A servo measures its output angle with a potentiometer. This part joins the potentiometer's shaft to the output gear, and any play in it shows up as steering error.

- Gear: a pocket 4 x 3.4 mm with 0.3 mm corners, 3.9 mm deep and chamfered at its mouth. The part goes in from the mouth and stays.
- Potentiometer: a blade 1.6 mm thick and 2.5 mm wide, its flats parallel to the pocket's 3.4 mm sides. It enters 1.9 mm past the mouth at final assembly, by hand pressure.
- No play up to 10 mN m, in both directions, over ±90°.
- Blade thickness and alignment vary by a few hundredths of a millimetre.
- Grease may reach it; -10 to 55 °C.
- 100,000 a year.

A rigid slot would be either loose or too tight on a blade that varies, so the part is a sprung fork. It is made of unfilled PEEK, which is springy, unharmed by grease and slackens little under lasting strain. It is injection moulded lying flat.

The head is 4.08 mm wide in a 4 mm pocket and presses in at the bottom. The jaws are narrower, 3.7 mm over both, which leaves each 0.15 mm to spread.

Near the mouth the gap closes to 1.46 mm, so the 1.6 mm blade opens each jaw by 0.07 mm. A jaw 1 mm thick, 2.6 mm wide and 2.4 mm long from grip to root then presses with 3 x 3,800 x 0.217 x 0.07 / 2.4³ = 12.5 N. Two jaws at the blade's edges, 1.27 mm from the axis, hold about 32 mN m before any play appears.

That is for new PEEK at room temperature on a full-size blade. After months under strain, and at 55 °C, its modulus is still about 3,000 MPa, and a blade 0.03 mm thin opens each jaw by 0.055 mm. That leaves 3 x 3,000 x 0.217 x 0.055 / 2.4³ = 7.8 N a jaw and 20 mN m. That is twice the need, which leaves room for the give at the roots of such short jaws. A full-size blade bends a new fork to 69 MPa at the root, against a yield of about 100 MPa. It takes about 45 N to push onto the blade, still within hand pressure.

Acetal is cheaper, but its modulus falls to about 900 MPa in the same months and heat. With a gap of 1.52 mm the thin blade would open each acetal jaw by just 0.025 mm, which leaves 1.1 N a jaw and 2.7 mN m of the 10 needed. Acetal jaws shortened from 2.9 to 2.4 mm, with the gap of 1.46 mm, would hold 12 mN m on paper, but a full-size blade would bend them to 79 MPa at the root when new, past acetal's yield of about 65 MPa. At 0.03 g a fork, the dearer plastic costs little.

Slopes of 0.3 mm at the jaw tips lead the blade in, and the inner corners are rounded by 0.3 mm.

CAD program (build123d, mm):

```python
"""Drive key. A fork: its head is pressed into the output gear, and its jaws, drawn as moulded, spring onto the potentiometer's blade"""

from build123d import *

EDGE_R = 0.2
LEAD_IN = 0.3
POCKET_W = 4
POCKET_R = 0.3
KEY_PRESS = 0.08
KEY_L, KEY_H, JAW_T, JAW_L, JAW_GAP, GRIP_L, GRIP_SQUEEZE = 2.6, 3.9, 1, 2.9, 1.7, 0.4, 0.14  # each jaw, of unfilled PEEK, presses with 12.5 N
BLADE_T = 1.6

head, jaw, grip = (POCKET_W + KEY_PRESS) / 2, JAW_GAP / 2, (BLADE_T - GRIP_SQUEEZE) / 2
with BuildPart() as key:
    with BuildSketch() as fork:
        Polygon((0, JAW_L), (jaw, JAW_L), (jaw, LEAD_IN + GRIP_L + EDGE_R), (grip, LEAD_IN + GRIP_L), (grip, LEAD_IN), (grip + LEAD_IN, 0),
                (jaw + JAW_T, 0), (jaw + JAW_T, JAW_L - EDGE_R), (head, JAW_L), (head, KEY_H - EDGE_R), (head - EDGE_R, KEY_H), (0, KEY_H), align=None)
        fillet(fork.vertices().sort_by_distance((jaw, JAW_L))[0], POCKET_R)
        mirror(about=Plane.YZ)
    extrude(amount=KEY_L / 2, both=True)

result = key.part
```
